Nine compressed-air lines cross the joint of a robot tool changer, and each needs a seal that closes when the halves meet. The seal lives in the robot's half, in a pocket 16 mm wide and 7 mm deep, at the end of an 8 mm air hole. Opposite it, the tool plate has a 90 degree cone, 15 mm wide at the face, which leads into another 8 mm hole. When locked, the two metal faces touch.

Pressure is up to 0.7 MPa. The tool can arrive slightly off centre, and the faces see oil mist and dust. A fitter should be able to change the seal from the open face with simple hand tools. At nine to a changer we need 2,700 a year.

The seal has to give way a little and hold itself in its pocket, so it is a single rubber bushing with no metal. Nitrile stands up to the oil, and 2,700 a year justifies a mould.

The body is 16.6 mm in diameter for a 16 mm pocket. That 0.6 mm of squeeze both holds it and seals its outside, so it pushes in by hand over the 1 mm chamfer at its inner end.

The lip stands 2.5 mm proud and tapers from 13 to 12 mm. Its edge meets the cone 1.5 mm below the tool's face, so closing the joint pushes it back by 1 mm. A cone also centres the lip, which a flat seat would not do.

The bore is moulded at 7.5 mm. Rubber keeps its volume, so in the pocket the squeeze closes the bore to about 6.1 mm, or 57% of an air hole's area; reckon the air flow with that. Line pressure presses the lip outward against the cone. The mould parts at the shoulder, which keeps flash off the sealing edge.

The part in build123d (millimetres):

```python
"""Air bushing."""

from build123d import *

SEAL_D = 16
SEAL_BORE = 7.5
SEAL_LIP = 2.5
SEAL_LIP_D = 13
SEAL_TIP_D = 12
SEAL_L, SEAL_SQUEEZE = 7, 0.6


def turned(profile, mode=Mode.ADD):
    """Revolves a list of (r, z) about the z axis."""
    with BuildSketch(Plane.XZ) as sketch:
        Polygon(*profile, align=None)
    revolve(sketch.sketch, Axis.Z, mode=mode)


r = (SEAL_D + SEAL_SQUEEZE) / 2
with BuildPart() as part:
    turned([(SEAL_BORE / 2, -SEAL_LIP), (SEAL_TIP_D / 2, -SEAL_LIP), (SEAL_LIP_D / 2, 0), (r, 0), (r, SEAL_L - 1), (r - 1, SEAL_L), (SEAL_BORE / 2, SEAL_L)])

result = part.part
```
